- Surrounds the final stage of an oil-sealed vane pump, which compresses gas to room pressure. It is clamped between flat plates 14 mm apart.
- Datum: shaft axis, y up, z forward from the rear plate; rotation clockwise from the front.
- Vanes sweep a 52 mm circle centred at y −5. Rotor 41.9 mm; its 0.05 mm gap at the top is adjusted at assembly.
- Rear plate: gas arrives through a slot x ±18, y 23.5 to 26.5. Ballast air, metered by a 1 mm jet upstream, arrives at (−28, 23) and may enter only a pocket already shut off from the inlet.
- Exhaust flap on top: 10 mm wide, M3 screws at x 3 and 24, to lie below the oil line at y 32.5.
- M6 screws at (±34, 4), (±32, −21), (±34, −9).
- Room: x ±47 from y 49 to −31, ±35 at −41.
- Make 20,000 yearly.

Three gas paths have to fit into 14 mm of length. Two are shallow recesses in the rear face, so the press forms them as it shapes the sintered steel. The exhaust is drilled, and bore and faces are ground.

The inlet is a pocket from x 8 to 18, 6 mm deep, just past the sealing line at the top. It reaches y 26.5 to meet the slot behind it. Ballast air follows a groove 3 wide and 2 deep that breaks into the bore on the left, where the pocket is already closed. Its 6 mm² is over seven times the jet's 0.8, so the jet alone meters the air.

The 6 mm exhaust hole stands midway along the length at x −12. The 10 mm flap then has 2 mm of seat to spare on each side. The top at y 29 keeps it under 3.5 mm of oil. Screw holes of 6.6 mm leave 0.3 mm of shift for setting the rotor's gap.

The part in CadQuery (millimetres):

```python
"""Second stator."""

import math

import cadquery as cq

PITCH = {3: 0.5, 4: 0.7, 5: 0.8, 6: 1, 10: 1, 12: 1, 14: 1.5, 24: 1.5}  # fine from M10 on
BALLAST_X = -28
BLEED = (BALLAST_X, 23)
BLEED_D = 3
STACK = [16, 30, 16, 14, 12]  # drive plate, first stator, middle plate, second stator, end plate
PLATE_TOP, PLATE_X = 29, 41  # the flat top carries the flaps, and lies under the fill line
PLATE = [(12, -37), (37, -26), (PLATE_X, -12), (PLATE_X, 8), (44, 14), (44, PLATE_TOP), (-35, PLATE_TOP), (-PLATE_X, 10), (-PLATE_X, -12), (-37, -26), (-12, -37)]
BORE = 52
OFFSET = 5
BOLTS, TIES = [(-34, 4), (34, 4), (32, -21), (-32, -21)], [(-34, -9), (34, -9)]
PORT_X, PORT_FROM, PORT_TO, CROSSOVER = 12, 8, 18, (23.5, 26.5)
EXHAUST_D, EXHAUST_L, FLAP_TAP = 6, 14, 4.5
FLAP_SCREWS = (3, 24)


def top_holes(xs, d, depth):
    """Round tools sunk into the flat top, midway through the plate's thickness."""
    return (
        cq.Workplane("XZ", origin=(0, PLATE_TOP, STACK[k] / 2))
        .pushPoints([(x, 0) for x in xs])
        .circle(d / 2)
        .extrude(depth)
    )


def notch(start, end, width, depth):
    dx, dy = end[0] - start[0], end[1] - start[1]
    return (
        cq.Workplane("XY")
        .center((start[0] + end[0]) / 2, (start[1] + end[1]) / 2)
        .slot2D(math.hypot(dx, dy) + width, width, math.degrees(math.atan2(dy, dx)))
        .extrude(depth, both=True)
    )


k = 3

plate = cq.Workplane("XY").polyline(PLATE).close().extrude(STACK[k]).edges("|Z").fillet(4)
bolt_holes = cq.Workplane("XY").pushPoints(BOLTS + TIES).circle(3.3).extrude(STACK[k])
bore = cq.Workplane("XY").center(0, -OFFSET).circle(BORE / 2).extrude(STACK[k])
inlet = (
    cq.Workplane("XY", origin=(PORT_FROM, 0, 6 - STACK[k]))
    .box(PORT_TO - PORT_FROM, CROSSOVER[1], STACK[k], centered=False)
    .edges("|Z")
    .fillet(1.4)
)

result = (
    plate.cut(bolt_holes)
    .cut(bore)
    .cut(inlet)
    .cut(notch(BLEED, (4 - BORE / 2, 0), BLEED_D, 2))  # ballast air joins the pocket once it is shut
    .cut(top_holes([-PORT_X], EXHAUST_D, EXHAUST_L))
    .cut(top_holes(FLAP_SCREWS, 3, FLAP_TAP))
    .cut(top_holes(FLAP_SCREWS, 3 - PITCH[3], FLAP_TAP + 2 * PITCH[3]))
)
```
